Four arms of a spraying drone are clamped between two decks 43 mm apart, and this is the upper deck, which takes 1.4 kN in its plane from each arm at full thrust. Measured from the centre, the clamps are 50 mm wide and lie 116 to 156 mm out on lines 48° from X, with M3 bolts at 122 and 150 mm, 21 mm to either side, and an M4 at 136 mm; leg posts of 20 x 10 mm, long in X, stand at (±115.1, ±57.5) with M4 bolts 5.25 mm each side of their middles. Hands must reach the arms' plugs through the middle, under a cover of 130 x 140 mm held at (±60, ±30) by nuts with 4.2 mm shanks; small electronics stick on at (0, ±94) and (87, 0), the hood's walls stand 128 mm out in X, 144 mm in Y and 161 mm along the arms, and 300 are needed a year at low cost.

The load lies in the plane, so a flat sheet does the job: phenolic laminate, 3 mm thick and routed. It costs less than carbon sheet and insulates under the electronics. The five bolts of a clamp bear on (4 × 3 + 4) × 3 = 48 mm², which makes about 29 MPa.

The middle is open, 110 x 120 mm with cut corners, so that a hand reaches the plugs and the cover still laps 10 mm all round. What remains is a ring, 53 mm wide at the sides.

At each clamp's outer end the plate is 58 mm wide, 4 mm more than the clamp on either side, and it widens inward from there. It runs past the leg posts too, so that their full ends bear. Between the arms it is cut back to 108 mm in X and 118 mm in Y, which saves weight and still carries the electronics. Inside corners there have radii of 8 and 20 mm, which a router cuts easily.

CAD program (FreeCAD, mm):

```python
"""Top plate. A ring round the well that reaches over the leg posts, cut back between the arms."""

import math
import FreeCAD as App
import Part
from FreeCAD import Vector


def sin(degrees):
    return math.sin(math.radians(degrees))


def cos(degrees):
    return math.cos(math.radians(degrees))


def tan(degrees):
    return math.tan(math.radians(degrees))


BOTH = (-1, 1)
CLEAR = {3: 3.4, 4: 4.5}
ARM_Z, ARM_ANGLE = 423, 48
ARM_ANGLES = (180 + ARM_ANGLE, -ARM_ANGLE, ARM_ANGLE, 180 - ARM_ANGLE)  # the four arms' directions, from X
PLATE_T = 2.5
TOP_T = 3
SADDLE_FROM = 116
SADDLE_L = 40
SADDLE_H = 21.5
SADDLE_BOLTS = [(x, s * 21) for x in (6, SADDLE_L - 6) for s in BOTH]
SADDLE_TO = SADDLE_FROM + SADDLE_L
LOWER_Z = ARM_Z - SADDLE_H - PLATE_T
TOP_X, TOP_Y, TOP_ARM_W = 108, 118, 58
LEG_POST = (20, 10, 2 * SADDLE_H)
WELL_X, WELL_Y, WELL_CORNER, WELL_LAP = 55, 60, 22, 10
WELL_SCREWS = [(sx * (WELL_X + WELL_LAP / 2), sy * 30) for sx in BOTH for sy in BOTH]
SKID_X = 271
SKID_Z = 14
LEG_Y = 68
LEG_SPLAY = 21.5
LEG_TOP_X = SKID_X - (LOWER_Z - SKID_Z) * tan(LEG_SPLAY)
FOOT_SCREW_X, FOOT_SCREW_Y = (-9.5, 1), 10.5


def outline(corners):
    """A face through corners (x, y, radius)."""
    arcs = []
    for i, (x, y, radius) in enumerate(corners):
        corner = Vector(x, y, 0)
        back = (Vector(*corners[i - 1][:2], 0) - corner).normalize()
        ahead = (Vector(*corners[(i + 1) % len(corners)][:2], 0) - corner).normalize()
        half = back.getAngle(ahead) / 2
        reach = radius / math.tan(half)
        middle = corner + (back + ahead).normalize() * (radius / math.sin(half) - radius)
        arcs.append((corner + back * reach, middle, corner + ahead * reach))
    edges = []
    for i, arc in enumerate(arcs):
        edges.append(Part.LineSegment(arcs[i - 1][2], arc[0]).toShape())
        edges.append(Part.Arc(*arc).toShape())
    return Part.Face(Part.Wire(edges))


def mirrored(half):
    """A whole outline from its right half."""
    return [*half, *[(-c[0], *c[1:]) for c in reversed(half)]]


def spun(point, degrees):
    return (point[0] * cos(degrees) - point[1] * sin(degrees), point[0] * sin(degrees) + point[1] * cos(degrees))


def on_arms(points):
    """Points (x, y) of an arm's frame, on all four arms."""
    return [spun(p, a) for a in ARM_ANGLES for p in points]


ROOT_BOLT_X = SADDLE_FROM + SADDLE_L / 2
SADDLE_BOLT_XY = on_arms([(SADDLE_FROM + x, y) for x, y in SADDLE_BOLTS])
ROOT_BOLT_XY = on_arms([(ROOT_BOLT_X, 0)])
LEG_POST_XY = [(sx * (LEG_TOP_X + x), sy * (LEG_Y - FOOT_SCREW_Y)) for sx in BOTH for sy in BOTH for x in FOOT_SCREW_X]


def through(points, d, thickness):
    return [Part.makeCylinder(d / 2, thickness + 1, Vector(x, y, -0.5)) for x, y in points]


CLINCH_SHANK = 4.2


def well():
    x, y, cut = WELL_X, WELL_Y, WELL_CORNER
    return outline(mirrored([(x - cut, -y, 6), (x, cut - y, 6), (x, y - cut, 6), (x - cut, y, 6)]))


TOP_HOLES = through(SADDLE_BOLT_XY, CLEAR[3], TOP_T) + through(WELL_SCREWS, CLINCH_SHANK, TOP_T) + through(ROOT_BOLT_XY + LEG_POST_XY, CLEAR[4], TOP_T)

near, far = (spun((SADDLE_TO, s * TOP_ARM_W / 2), ARM_ANGLE) for s in BOTH)
edge = LEG_Y - FOOT_SCREW_Y - LEG_POST[1] / 2 - 3
quarter = [(TOP_X, edge - 8, 8), (near[0], edge, 3), (*near, 3), (*far, 3), (35, TOP_Y, 20)]
plate = outline(mirrored([(x, -y, r) for x, y, r in reversed(quarter)] + quarter)).extrude(Vector(0, 0, TOP_T))
plate = plate.cut(well().extrude(Vector(0, 0, TOP_T)))
plate = plate.cut(TOP_HOLES)

result = plate
Part.show(result)
```
